- Keeps the rod seal in its recess and takes the blow of the piston at the end of the opening stroke.
- Body: an 11.0 mm bore, 1.5 mm deep, with a flat shoulder at its front. The shoulder surrounds the seal recess, whose mouth is 8.6 mm. Behind, the bore opens to the 12 mm cylinder.
- Seal: lip ring 5 x 8 x 2 mm in a recess 2.2 mm deep, lips toward this part. Air must reach them.
- Rod: 4.95 mm, threaded through from the front after this part is in, and guided elsewhere.
- A rubber washer, 8 mm outside and 4.8 mm inside, lands on the rear face with up to 79 N.
- Must stay put without loose fasteners.
- 3,000 a year.

A plain disc does this job. Free-cutting brass suits it: it turns quickly, resists moist air and would not score the rod if they touched.

The outside is 11.04 mm, a 0.04 mm press in the body, and a 0.2 mm chamfer on the front edge starts it square. The piston's blows push it against the shoulder, so the press only has to keep it from drifting back.

The thickness of 1.5 mm brings the rear face level with the end of the cylinder. Shear around the recess is 79 / (π x 8.6 x 1.5) = 2 MPa.

The bore is 5.2 mm. It leaves about 0.12 mm all round the rod, enough for air to reach the seal lips while the disc still covers them. Its front edge is chamfered to lead the rod through.

The model, in CadQuery:

```python
"""Seal plate."""

import cadquery as cq

EDGE_BREAK = 0.2
PLATE_D, PLATE_BORE, PLATE_T, PLATE_PRESS = 11, 5.2, 1.5, 0.04

result = (
    cq.Workplane("XY")
    .circle((PLATE_D + PLATE_PRESS) / 2)
    .circle(PLATE_BORE / 2)
    .extrude(PLATE_T)
    .faces("<Z")
    .edges()
    .chamfer(EDGE_BREAK)
)
```
